This part sits on the end of a truck's axle and holds the steering knuckle. Datum: the axle's centre line, with distances in mm outwards from its middle.

- Axle tube: 14 mm outside, ends at 84, with M3 cross threads front and rear at 75.5
- Another mount ends at 72, but from 17.3 below the centre line downwards it reaches out to 75.5
- A bearing of 11 mm outside diameter sits flush in the tube's end and must be kept in; its 5 mm shaft passes through
- Knuckle: 26 mm high, turns 32° each way about a vertical axis at 100
- Pivot bushes 4.45 mm in diameter, with 4.1 mm between knuckle and collar
- A lug on the knuckle needs a stop at full lock
- Brace: M3 screw at 83.5, its seat 17 above the centre line
- 135 N upward at the wheel, 63 beyond the pivot
- One shape for left and right; 40 a year

The part is alike front to back, so half a turn about the vertical makes a left one a right one. The brace's M3 thread is in both faces only so that the part also fits either way up; the lower one stays empty. I mill it from 6061-T6, with the kingpin bore cut through both ears at once to keep them in line.

The fork opens 26.2 mm, which gives the knuckle 0.1 mm at each face. The ears end at 17, so they are 3.9 mm thick and the bush collars never pinch them. The wheel load gives 135 × 63 = 8.5 N m, or 283 N at each ear over a 30 mm spacing. On the bush that is 283 / (4.45 × 3.9) = 16 MPa.

The fork's root has a 4.2 mm radius, and its mouth flares so that the knuckle slides in. The ears' straight flanks serve as steering stops. The tube's bore stops at 84, and the last 1 mm has only a 9 mm hole, which retains the bearing.

The part in CadQuery (millimetres):

```python
"""Hub carrier."""

from math import acos, atan2, cos, dist, pi, sin
import cadquery as cq

M3_CLOSE = 3.1
PITCH = {2: 0.4, 3: 0.5, 4: 0.7}
LEAD_IN = 0.3
END_PLAY = 0.1
TUBE_D = 14
TUBE_END = 84
KINGPIN_Y = 100
HUB_CARRIER_IN, HUB_CARRIER_OUT, HUB_CARRIER_HALF, HUB_CARRIER_TOP, HUB_SCREW_Y = 72, 85, 10, 17, 75.5
EAR_OUT = 13
EAR_R = 5.5
KINGPIN_BUSH_D = 4.5
FORK_R = 4.2
SHAFT_WAY = 9
SHORT_LINK_L = 58
BRACE_Y = 25.5
BRACE_OUT_Y = BRACE_Y + SHORT_LINK_L


def belt(circles):
    """The outline drawn taut round circles (x, y, radius), given anticlockwise."""
    normals = [atan2(b[1] - a[1], b[0] - a[0]) - acos((a[2] - b[2]) / dist(a[:2], b[:2])) for a, b in zip(circles, circles[1:] + circles[:1])]
    on = lambda c, t: (c[0] + c[2] * cos(t), c[1] + c[2] * sin(t))
    outline = cq.Workplane("XY").moveTo(*on(circles[0], normals[-1]))
    for k, circle in enumerate(circles):
        start, end = normals[k - 1], normals[k]
        outline = outline.threePointArc(on(circle, start + (end - start) % (2 * pi) / 2), on(circle, end))
        outline = outline.lineTo(*on(circles[(k + 1) % len(circles)], end))
    return outline.close()


def tapped(part, d, depth, mouth):
    """A blind thread, with its tap drill three pitches deeper."""
    part = part.copyWorkplane(mouth).hole(d, depth)
    return part.copyWorkplane(mouth).hole(d - PITCH[d], depth + 3 * PITCH[d])


EAR_GAP, EAR_TIP = EAR_OUT + END_PLAY, KINGPIN_Y + EAR_R
FORK_SIDE = [(HUB_CARRIER_OUT, EAR_GAP), (EAR_TIP - 1.5, EAR_GAP), (EAR_TIP + 1.5, EAR_GAP + 1.5), (EAR_TIP + 6, EAR_GAP + 1.5)]  # flared at its mouth

half = HUB_CARRIER_HALF
fork = (
    cq.Workplane("YZ")
    .polyline([(y, -z) for y, z in FORK_SIDE] + FORK_SIDE[::-1])
    .close()
    .extrude(half, both=True)
    .edges("|X and <Y")
    .fillet(FORK_R)
)
inner_end = cq.Workplane("XZ", origin=(0, HUB_CARRIER_IN, 0))

carrier = (
    belt([(1 - half, HUB_CARRIER_IN + 1, 1), (half - 1, HUB_CARRIER_IN + 1, 1), (half - 1, HUB_CARRIER_OUT, 1), (0, KINGPIN_Y, EAR_R), (1 - half, HUB_CARRIER_OUT, 1)])
    .extrude(HUB_CARRIER_TOP, both=True)
    .cut(fork)
    .copyWorkplane(inner_end)
    .hole(TUBE_D, TUBE_END - HUB_CARRIER_IN)
    .faces("<Y")
    .edges("%CIRCLE")
    .chamfer(LEAD_IN)
    .copyWorkplane(inner_end)
    .hole(SHAFT_WAY, HUB_CARRIER_OUT - HUB_CARRIER_IN)
    .copyWorkplane(cq.Workplane("YZ", origin=(half, HUB_SCREW_Y, 0)))
    .hole(M3_CLOSE, 2 * half)
    .copyWorkplane(cq.Workplane("XY", origin=(0, KINGPIN_Y, HUB_CARRIER_TOP)))
    .hole(KINGPIN_BUSH_D, 2 * HUB_CARRIER_TOP)
)
for side in (-1, 1):
    mouth = cq.Workplane(cq.Plane((0, BRACE_OUT_Y, side * HUB_CARRIER_TOP), (1, 0, 0), (0, 0, side)))
    carrier = tapped(carrier, 3, 6, mouth)

result = carrier
```
